- The outer skin of a soft cuff that keeps a standing user's knee from buckling forwards.
- The cuff is open to the rear, so that the leg comes in from behind.
- Datum: the middle of the cuff's front, outside. A horizontal 14 mm support rod runs 12 mm ahead of it, at mid-height, measured to the rod's axis. The cover hangs on the rod by the tunnel of a 64 mm wide patch, which is sewn to the cover's front.
- Inside, a 10 mm foam lining; at least 100 mm must remain between its sides for the knee.
- At the rear of each side, a 50 mm wide strap or its tape needs 40 mm of length to be sewn on.
- Load: 250 N forwards from the knee.
- Rubs on clothes and skin; cleaned with disinfectant after each user.
- 400 a year, for left and right legs.

A knee needs support in front and at both sides, and a free way in, so the cover is a plain U. It is 136 mm wide outside. Less 1 mm of cover and 10 mm of foam on each side, that leaves 114 mm for the knee. The sides run back 130 mm, which is ample for sewing on a 50 mm strap over 40 mm.

The height is 145 mm, which covers the leg above and below the kneecap as well as on it. That alone doesn't spread the 250 N: cover and foam are soft, and only the 14 mm rod backs them. Without a plate, the load comes on a band about 14 + 2 x 11 = 36 mm high, which can bruise the knee or start a pressure sore. So the designer of the foam lining is asked for a plate between cover and foam, and no cuff may be used without it: 2 mm aluminium 5052-H32, 120 mm high and 80 mm wide, with rounded corners. Its middle 40 mm is flat, and beyond that it is bent to a radius of 47 mm, like the inside of the cover. Half the load, 125 N at 30 mm from the rod, bends it with 3750 N mm; on 80 x 2² / 6 = 53 mm³ that is 70 MPa, well under the yield of about 190 MPa. The cover takes the plate as it is: 12.5 mm above and below stay soft, and the plate doesn't reach the sides, so the knee keeps its 114 mm. The plate is glued in after the patch has been sewn on, because no needle goes through it. It is a piece of its own, so the model below, which is the cover alone, doesn't show it. The front corners have a 48 mm radius, to follow the leg. The free rear corners are rounded by 25 mm, so they don't dig into the thigh or calf as the leg comes in or while the user stands.

It is polyurethane leatherette, 1 mm thick, which wipes clean. The U bends in one direction only, so the blank is cut flat and needs no darts. It is symmetrical and fits either leg.

The model, in CadQuery:

```python
"""Knee cover."""

import cadquery as cq

CLOTH = 1
KNEE_W = 136
KNEE_DEEP = 130
KNEE_H = 145
KNEE_R = 48
KNEE_CORNER = 25

inner_r = KNEE_R - CLOTH

# U-shaped sheet, rounded at the two bends
layer = (
    cq.Workplane("XY", origin=(0, 0, -KNEE_H / 2))
    .moveTo(-KNEE_W / 2, KNEE_DEEP)
    .lineTo(-KNEE_W / 2, KNEE_R)
    .tangentArcPoint((KNEE_R, -KNEE_R))
    .lineTo(KNEE_W / 2 - KNEE_R, 0)
    .tangentArcPoint((KNEE_R, KNEE_R))
    .lineTo(KNEE_W / 2, KNEE_DEEP)
    .lineTo(KNEE_W / 2 - CLOTH, KNEE_DEEP)
    .lineTo(KNEE_W / 2 - CLOTH, KNEE_R)
    .tangentArcPoint((-inner_r, -inner_r))
    .lineTo(-KNEE_W / 2 + KNEE_R, CLOTH)
    .tangentArcPoint((-inner_r, inner_r))
    .lineTo(-KNEE_W / 2 + CLOTH, KNEE_DEEP)
    .close()
    .extrude(KNEE_H)
)

# Rounded corners at the free ends
layer = layer.edges("|X and >Y").fillet(KNEE_CORNER)

result = layer
```
